- Job: close the top of one track unit on a small sand crawler and tie its two side trusses together. It carries no equipment.
- Datum: the middle of the deck's underside.
- Trusses: two upright ASA plates with inner faces 58 mm apart. They run past the deck along its whole length, from the underside to at least 10 mm above it.
- End pieces: one at each end, with stop faces 352.4 mm apart. Each has a lip 2 mm above the datum that reaches 11 mm inward over the deck. Thread-forming 2.2 mm screws enter the lips from below, at 14 mm either side of the centre line and 170.5 mm from the middle.
- Below: the moving belt's tips pass 5 mm under the datum.
- Load: 15 N sideways between the trusses when the crawler turns.
- Surroundings: sun, 60 °C, blown sand.
- Two a year.

The deck is a flat tie between two plates, so I have it milled from 2 mm ASA sheet. That fills the step under the end lips exactly and leaves the full 5 mm over the belt. ASA stands sunlight, and being the trusses' own material it can be cemented to them. It must not be cut by laser: the heat drives toxic fumes out of it, hydrogen cyanide among them, and melts the edges that take the cement.

It is 57.9 mm wide, which leaves 0.05 mm a side for cement. Along one edge the joint is 352 × 2 mm, so 15 N loads it with only 0.02 MPa. The length of 352 mm leaves 0.2 mm at each end.

Four 2.5 mm holes pass the screws into the end pieces. There are no other holes, since nothing stands on this deck and each one would let sand down onto the belt.

The model, in build123d:

```python
"""Left deck."""

from build123d import *

SMALL_CLEAR = 2.5
FRAME_IN = 29
DECK_T, DECK_L, CEMENT = 2, 352, 0.05
DECK_SCREW = (14, 170.5)
CUT = Mode.SUBTRACT
BOTH = (-1, 1)


def corners(x, y):
    return [(a * x, b * y) for a in BOTH for b in BOTH]


more_holes = []

with BuildPart() as plate:
    with BuildSketch():
        Rectangle(2 * (FRAME_IN - CEMENT), DECK_L)
        with Locations(*corners(*DECK_SCREW), *more_holes):
            Circle(SMALL_CLEAR / 2, mode=CUT)
    extrude(amount=DECK_T)

result = plate.part
```
